We need the strut that joins a mower's upper frame to its track beam at each front corner. Take the middle of the frame rail's underside as datum; the rail is 30 mm wide, and its edges are rounded to 3 mm, which leaves 24 mm flat. The strut starts there and ends at a knee 44.3 mm outboard and 145 mm below. At the knee it meets a 30 mm square steel tube that runs level and outboard to the beam. The rail is steel too.

The rubber track's upper run passes nearby: its inner edge is 42 mm outboard, between 11 and 35 mm below the datum. It must never touch the strut.

Worst load: the whole 160 kg machine lands on this corner. Take 1,570 N upward, 117 mm outboard of the datum. It works outdoors in mud and wet grass. 600 a year.

The two end points fix a lean of 17° (44.3 over 145) and a length of 151.6 mm on the axis. What remains is the section and the two cuts.

I take 30 mm square tube. It matches the rail's width and the foot tube, so both joints can be welded all round without filler plates. The landing load bends the top joint with 1,570 × 117 = 184 N·m. A 2 mm wall gives a section modulus of about 1,870 mm³ and so about 100 MPa, which S235 carries.

The upper end is cut at 17°, to lie flat on the rail. There it measures 31.4 mm across, so its inboard and outboard walls stand over the rail's rounded edges, with a gap that opens from 0.5 to 3 mm. These two walls carry the bending: the weld must fill the gap over their full thickness. Leg and foot turn through 73° at the knee, so each is mitred by half of that, 36.5°, and their cut faces match. Where the track passes, the leg's outer face is still 15 mm or more inside its edge.

Two saw cuts make the part; it needs no holes or bends.

The part in CadQuery (millimetres):

```python
"""Front leg. The origin is the datum under the rail; +Z runs down the leg's axis to the knee, and +X faces outboard."""

import math
import cadquery as cq

RAIL_H = 40
RAIL_WALL = 2
TUBE_R = 3
RAIL_Z = 305
RAIL_LOW = RAIL_Z - RAIL_H / 2
KNEE_Z = 140
LEG = 30
LEG_LEAN = 17
LEG_L = (RAIL_LOW - KNEE_Z) / math.cos(math.radians(LEG_LEAN))
KNEE_MITRE = (90 - LEG_LEAN) / 2


def square_tube(w, h, wall, length):
    base = cq.Workplane("XY")
    outer = base.rect(w, h).extrude(length).edges("|Z").fillet(TUBE_R)
    bore = base.rect(w - 2 * wall, h - 2 * wall).extrude(length).edges("|Z").fillet(TUBE_R - wall)
    return outer.cut(bore)


def mitred_tube(length, start, end):
    """Square leg tube along Z; each cut rises toward +X by its angle."""
    start_rise = LEG * math.tan(math.radians(start))
    end_rise = LEG * math.tan(math.radians(end))
    side_profile = (
        cq.Workplane("XZ")
        .polyline([
            (-LEG, -start_rise),
            (LEG, start_rise),
            (LEG, length + end_rise),
            (-LEG, length - end_rise),
        ])
        .close()
        .extrude(LEG, both=True)
    )
    tube = square_tube(LEG, LEG, RAIL_WALL, length + 2 * LEG).translate((0, 0, -LEG))
    return tube.intersect(side_profile)


def make_front_leg():
    return mitred_tube(LEG_L, LEG_LEAN, -KNEE_MITRE)


result = make_front_leg()
```
